A grinder is held to a table by a screw pushing up from below. We need the part between screw and table: it spreads the load on soft wood, must not turn with the screw, and must come down with it.

Datum is the screw's axis. The rod is 7.94 mm across and ends in a shoulder; above that a 4.3 mm tip, 5.5 mm long, carries a peened head 6.2 mm across and 1.8 mm high, which mustn't touch the table. A vertical iron spine, 19 mm wide and 15 mm deep, has its front face 20 mm behind the axis.

There's 54 mm between the upper jaw and the lower arm, and tables run to 38 mm, so use at most 16 mm of height. Reach no more than 45 mm forward. Force: up to 3,000 N. 20,000 a year.

A cast-iron dish, sand cast face up, drilled and tinned, gives a broad, stiff face cheaply. At 70 mm across it touches the table over about 2,900 mm², so even 3,000 N presses with only about 1 MPa.

The plate is 4.5 mm thick, backed by six ribs and a hub that make it 12 mm deep in all; the lower arm and a 38 mm table then leave 4 mm to spare. A 23 mm slot at the back forms a fork around the spine, with 2 mm free on each side, and stops the pad from turning.

The rod's shoulder pushes in an 8.5 mm socket, 4 mm deep. The tip passes through a 4.6 mm hole in a 5 mm floor, which leaves 0.5 mm of end play for the pad to swivel. Its head lies in an 18 mm recess, 3 mm deep, clear of the table, and draws the pad down again.

The model, in CadQuery:

```python
"""Clamp pad."""

import cadquery as cq

DRAFT = 1.5
SPINE_X = 134
SPINE_W = 20
CLAMP_X = 114
PAD_R = 35
PAD_T = 4.5
PAD_H = 12
PAD_RIBS = 6
PAD_RIB_T = 6
PAD_HUB = 16
DISH_R = 28
FORK_END, FORK_W, FORK_PLAY, FORK_GAP = 29, 44, 1.5, 2
PAD_RECESS, PAD_RECESS_D, PAD_SOCKET, PAD_SOCKET_D, PAD_HOLE = 3, 18, 4, 8.5, 4.6


def turned(*corners):
    """A solid of revolution from corners (radius, length) or (radius, length, rounding)."""
    points = [c[:2] for c in corners]
    outline = cq.Sketch().polygon(points + points[:1])
    for point, corner in zip(points, corners):
        if corner[2:]:
            nearest = cq.selectors.NearestToPointSelector((*point, 0))
            outline = outline.reset().vertices(nearest).fillet(corner[2])
    return cq.Workplane("XZ").placeSketch(outline.reset()).revolve(360, (0, 0, 0), (0, 1, 0))


def rounded_prism(x, length, width, height, taper):
    """A drafted block with corners of radius 2, centred on x, from z = 0 down."""
    return (
        cq.Workplane("XY", origin=(x, 0, 0))
        .rect(length - 4, width - 4)
        .offset2D(2)
        .extrude(-height, taper=taper)
    )


def pad_outside():
    """A ribbed dish whose fork rides on the frame's spine. Its face is z = 0."""
    pad = turned((0, 0), (PAD_R, 0), (PAD_R - 0.25, -PAD_T, 2), (0, -PAD_T))
    pad = pad.union(rounded_prism(FORK_END / 2, FORK_END, FORK_W, PAD_T, 2 * DRAFT))

    ribs = turned((0, -1), (PAD_HUB / 2 + 1, -1), (PAD_HUB / 2, -PAD_H - 1), (0, -PAD_H - 1))
    ribs = ribs.union(turned((0, -1), (DISH_R + 3, -1), (PAD_HUB / 2, -PAD_T - 5), (0, -PAD_T - 5)))
    bar = (
        cq.Workplane("XY", origin=(0, 0, -1))
        .rect(2 * PAD_R, PAD_RIB_T)
        .extrude(-PAD_H, taper=2 * DRAFT)
    )
    for i in range(PAD_RIBS // 2):
        ribs = ribs.union(bar.rotate((0, 0, 0), (0, 0, 1), 90 + i * 360 / (PAD_RIBS // 2)))
    ribs = ribs.intersect(
        turned((0, -1), (DISH_R + 4, -1), (DISH_R / 2 + 2, -PAD_H, 22), (0, -PAD_H))
    )

    slot = rounded_prism(
        SPINE_X - CLAMP_X - FORK_GAP + PAD_R / 2, PAD_R, SPINE_W + 2 * FORK_PLAY, PAD_H, -DRAFT
    )
    return pad.union(ribs).cut(slot)


result = (
    pad_outside()
    .copyWorkplane(cq.Workplane("XY"))
    .cboreHole(PAD_HOLE, PAD_RECESS_D, PAD_RECESS)
    .copyWorkplane(cq.Workplane("XY", origin=(0, 0, -PAD_H)))
    .circle(PAD_SOCKET_D / 2)
    .cutBlind(PAD_SOCKET)
)
```
